Ions leaving a gas analyser's mass filter go either straight on to a collector or sideways onto a multiplier plate. A vane on one side of the beam pulls them over; this part is the earthed electrode opposite.

All depths are behind the rear face of an earthed plate, whose 3.5 mm aperture lets the beam in on the axis.

- Mount on that face and take earth from it.
- The vane is flat, 4.6 mm wide and 4.6 mm off axis, from 1.4 to 7 mm deep. It is at -1 kV with the multiplier on, and must act on the beam unscreened.
- With the multiplier off, the beam must pass freely to a 4.5 mm hole in the multiplier plate.
- The multiplier plate's front is 7 mm deep and also at -1 kV. Keep at least 1 mm away.
- An insulator of 14 mm bore surrounds everything.
- Vacuum service, 200 °C bake.
- 1,000 a year.

The electrode has to wrap the beam on the side away from the vane and leave the vane's side open. A full tube would screen the beam from the vane, so this is half of one.

It is cut from 304L tube of 6 mm outside and 4 mm inside diameter, sawn to length and split along its middle. No bending tool is needed. Tumbling takes off the burrs, which would otherwise concentrate the field at 1 kV.

The 4 mm bore stands 0.25 mm outside the edge of the 3.5 mm aperture, so a straight beam passes it. The length of 5.6 mm leaves 1.4 mm to the multiplier plate, an average of 1,000 / 1.4 = 710 V/mm. From the vane to the nearest edge of the half tube is at least 4.6 mm.

The 1 mm wall gives the end face enough width for laser weld spots on the earthed plate, which also make the electrical connection.

The model, in build123d:

```python
"""Deflector. An earthed half tube that faces the vane across the beam."""

from build123d import *

DEFLECTOR_D = 6
DEFLECTOR_BORE = 4
DEFLECTOR_L = 5.6
CUT = Mode.SUBTRACT
STANDING = (Align.CENTER, Align.CENTER, Align.MIN)


def shaft(d, z0, z1, mode=Mode.ADD):
    with Locations((0, 0, min(z0, z1))):
        Cylinder(d / 2, abs(z1 - z0), align=STANDING, mode=mode)


def bore(d, z0, z1):
    shaft(d, z0, z1, CUT)


def tube(d, inside, length):
    with BuildPart() as piece:
        shaft(d, 0, length)
        if inside:
            bore(inside, 0, length)
    return piece.part


with BuildPart() as deflector:
    add(tube(DEFLECTOR_D, DEFLECTOR_BORE, DEFLECTOR_L))
    split(bisect_by=Plane.YZ, keep=Keep.BOTTOM)

result = deflector.part
```
